- Handle that plugs, locks and ejects a server drive tray.
- Datum (mm): origin on its 3 mm pivot pin; x forward, y right, z up from the tray's underside.
- The bay's right wall starts at y = 7.45, ±0.3, and is 4 thick. Its steel lip spans x = -1 to 0. Behind it is a slot 9 long, z 9.2 to 19.7.
- Connector: 25 N over the last 5 of travel. Hand force 20 N at most.
- A button's hook holds it shut: edge at x = 4.5, y = -82.5, raked 30 degrees, about z = 15.65. It can move 1.4 aside.
- Room: z 2.8 to 25.1, but 6.3 to 23.2 at the pivot; x up to 12. It opens 50 degrees.
- A torsion spring, 4.6 across and about 3.5 high, sits round the pin from z = 12.6 and pushes on the lever.
- Cooling air, 0.55 l/s, passes through it.
- Abuse: 25 N at its end, either way, with the tray stuck.
- UL 94 V-0. 100,000 a year.

One moulding in PC-ABS V0 does all three jobs. The handle reaches 82 mm from the pivot. A claw 9.5 mm high enters the slot and pulls on the back of the lip at most 10.5 mm out, so 25 N at the plug needs 3.2 N at the end, before friction.

Heels above and below the claw push on the lip's front. Open at 50 degrees, they hold the tray about 5.8 mm short of home, more than the connector's 5.

With the tray stuck, 25 N at the end puts over 200 N on heels or claw. The claw's root therefore has a 2 mm fillet and bridges the spring's well. I estimate about 40 MPa there, still to be tested; the plastic yields near 55.

The back is hollow, with a 2.8 mm face and 1.7 mm flanges. The face has 36 vents of 4.2 mm. At the free end a ramped catch, raked like the hook, engages it by 1 mm. A shallow recess takes a badge.

CAD program (FreeCAD, mm):

```python
"""Lever."""

import FreeCAD as App
import Part
from FreeCAD import Vector
from math import cos, radians, sin, tan

HEIGHT = 26.7
DRAFT = 0.75
PLAY = 0.2
PADS_Z = (6.35, 23.2)  # floor and ceiling of the room at the pivot
PIVOT = (158, 46.8)
LEVER_Z, LEVER_TOP, FLANGE_T, FACE_T = 6.3, 25, 1.7, 2.8
MID_Z = (LEVER_Z + LEVER_TOP) / 2
CREST, FACE_R = (9.3, -39.1), 450
LEVER_TIP, LEVER_END, LEVER_BACK, BEVEL = -82, 3, 0.8, (2, 3.2)
VENT, VENT_PITCH, VENT_ROW, VENT_COLUMNS, BADGE_COLUMNS, BADGE_DEPTH = 4.2, 5.6, 5.5, 14, 3, 0.5
BAY_LIP = 1
HUB_R = 4.5
HEEL_R = 11.2
HEEL_ANGLE = 76
TOOTH_R = 0.6
ROOT_R = 2
CLAW_FRONT, CLAW_BACK = [(-BAY_LIP, 6.3), (-BAY_LIP, 10.6)], [(-2.8, 10.3), (-6.3, 6.8), (-3.5, 0)]
CLAW_Z, KNUCKLE_Z = (9.7, 19.2), (9.5, 21)
WELL_R, WELL_Z = 2.7, (12.6, 16.3)  # the spring's room in the hub, which the claw's root bridges
CATCH_H, CATCH_LAND, CATCH_RAMP, OVERLAP = 10, 0.6, 2.2, 1
ROCKER = (155.2, -31)
BUTTON_Y = (-18.4, -4.7)
HOOK_X, RAKE = 7.3, 30  # the hook's face is raked so that the lever's pull draws it in
LEVER_PIN = (3, 24.7)
SLOPE = tan(radians(DRAFT))


def polar(r, angle):
    return r * cos(radians(angle)), r * sin(radians(angle))


def slab(x, z0, z1, way):
    """All that lies between two heights at x, drafted so that it narrows toward way (+1 or -1) along x."""
    lean = 30 * SLOPE * way
    corners = [(x - 30, z0 - lean), (x + 30, z0 + lean), (x + 30, z1 - lean), (x - 30, z1 + lean)]
    outline = Part.makePolygon([Vector(px, -100, pz) for px, pz in corners + corners[:1]])
    return Part.Face(outline).extrude(Vector(0, 200, 0))


def polygon(*points):
    return Part.Face(Part.makePolygon([Vector(px, py, 0) for px, py in points + points[:1]]))


def prism(plan, x, z0, z1, way):
    """A plan between two heights."""
    return plan.extrude(Vector(0, 0, HEIGHT)).common(slab(x, z0, z1, way))


def fillet_upright(shape, radius, *points):
    """Round the upright edges that stand on these points of the plan."""
    edges = [e for e in shape.Edges
             if any(all(v.Point.distanceToPoint(Vector(px, py, v.Z)) < 1e-3 for v in e.Vertexes) for px, py in points)]
    return shape.makeFillet(radius, edges)


def face_x(y):
    """Where the lever's bowed face lies."""
    return CREST[0] - FACE_R + (FACE_R ** 2 - (y - CREST[1]) ** 2) ** 0.5


def lever_plan(depth, start, end, *behind):
    """An outline whose front lies depth behind the lever's face from y = start to end, closed through the points behind."""
    first, middle, last = [Vector(face_x(y) - depth, y, 0) for y in (start, (start + end) / 2, end)]
    front = Part.Arc(first, middle, last).toShape()
    back = Part.makePolygon([last] + [Vector(px, py, 0) for px, py in behind] + [first])
    return Part.Face(Part.Wire([front] + back.Edges))


HEEL = polar(HEEL_R, HEEL_ANGLE)
CATCH = (ROCKER[0] + HOOK_X - OVERLAP * tan(radians(RAKE)) - 0.1 - PIVOT[0], ROCKER[1] + BUTTON_Y[1] - OVERLAP - PIVOT[1])
VENTS = [(CREST[1] + (c - (VENT_COLUMNS - 1) / 2) * VENT_PITCH, MID_Z + r * VENT_ROW)
         for r in (-1, 0, 1) for c in range(VENT_COLUMNS - BADGE_COLUMNS * (r < 1))]


def lever_openings():
    """What is open toward the lever's front: the vents, and the gap between the heels before the claw."""
    front = CREST[0] + 0.1
    depth = front - (HUB_R - 1)
    wide = VENT / 2
    narrow = wide - depth * SLOPE
    vent = Part.makeWedge(-wide, 0, -wide, -narrow, -narrow, wide, depth, wide, narrow, narrow)
    vent = vent.rotated(Vector(0, 0, 0), Vector(0, 0, 1), 90)
    vents = [vent.translated(Vector(front, y, z)) for y, z in VENTS]
    gap = polygon((front, LEVER_END - 0.1), (front, HEEL_R + 1), (-BAY_LIP, HEEL_R + 1), CLAW_FRONT[0], (HUB_R, LEVER_END))
    return vents + [fillet_upright(prism(gap, 0, *CLAW_Z, -1), ROOT_R, CLAW_FRONT[0])]


bevel_y = LEVER_TIP + BEVEL[1]
badge_end = VENTS[-1][0] + VENT / 2
badge_start = badge_end - VENT - (BADGE_COLUMNS - 1) * VENT_PITCH

plan = lever_plan(0, bevel_y, LEVER_END, HEEL, polar(HUB_R + 0.1, HEEL_ANGLE), (0, HUB_R - 0.1), (0.3 - HUB_R, -1.5), (LEVER_BACK, -25),
                  (LEVER_BACK, LEVER_TIP + 0.1), (CATCH[0] - CATCH_LAND, LEVER_TIP), (face_x(bevel_y) - BEVEL[0], LEVER_TIP))
hub = Part.makeCylinder(HUB_R - 0.1, HEIGHT).common(slab(CREST[0], LEVER_Z, LEVER_TOP, -1))
lever = fillet_upright(prism(plan, CREST[0], LEVER_Z, LEVER_TOP, -1), TOOTH_R, HEEL)
lever = lever.fuse(hub).removeSplitter()
# the long edges of the bowed face
lever = lever.makeFillet(0.5, [e for e in lever.Edges if e.Length > 80])

claw = prism(polygon((0, 0), (HUB_R, LEVER_END), *CLAW_FRONT, *CLAW_BACK), 0, *CLAW_Z, -1)
claw = fillet_upright(claw, ROOT_R, CLAW_FRONT[0])
claw = fillet_upright(claw, TOOTH_R, CLAW_FRONT[1], CLAW_BACK[0])
lever = lever.fuse(claw).removeSplitter()

# hollow back: between the flanges, between the knuckles, and round the spring
for end, z0, z1 in ((-8, LEVER_Z + FLANGE_T, LEVER_TOP - FLANGE_T), (-3, *KNUCKLE_Z)):
    hollow = lever_plan(FACE_T, bevel_y, end, (-HEEL_R, end + 0.3), (-HEEL_R, bevel_y - 1))
    lever = lever.cut(prism(hollow, CREST[0], z0, z1, 1))
well = lever_plan(FACE_T, -8, -WELL_R, (WELL_R, WELL_R / 2), (WELL_R / 2, WELL_R), (-HEEL_R, WELL_R + PLAY), (-HEEL_R, -8))
lever = lever.cut(prism(well, 0, *WELL_Z, 1))

# the upper knuckle passes under the lower ceiling at the pivot
relief = polygon((HUB_R + 0.1, -HUB_R - PLAY), (HUB_R + 0.1, HEEL_R), (-HEEL_R, HEEL_R), (-HEEL_R, -HUB_R - 1))
lever = lever.cut(prism(relief, 0, PADS_Z[1] - 0.1, HEIGHT, 1))
lever = lever.cut(lever_openings())

x, y = CATCH
root, heel = LEVER_TIP + 1, x - CATCH_LAND - CATCH_RAMP
catch = (
    polygon((x, y), (x + (root - y) * tan(radians(RAKE)), root), (heel, root), (heel, LEVER_TIP + 0.1), (x - CATCH_LAND, y))
    .extrude(Vector(0, 0, CATCH_H))
    .translated(Vector(0, 0, MID_Z - CATCH_H / 2))
)
lever = lever.fuse(catch).removeSplitter()

badge = (
    lever_plan(BADGE_DEPTH, badge_start, badge_end, (CREST[0] + 1, badge_end), (CREST[0] + 1, badge_start))
    .extrude(Vector(0, 0, VENT_ROW + VENT))
    .translated(Vector(0, 0, MID_Z - VENT_ROW - VENT / 2))
)
lever = lever.cut(badge)
lever = lever.cut(Part.makeCylinder((LEVER_PIN[0] + PLAY) / 2, HEIGHT))

result = lever.removeSplitter()
Part.show(result)
```
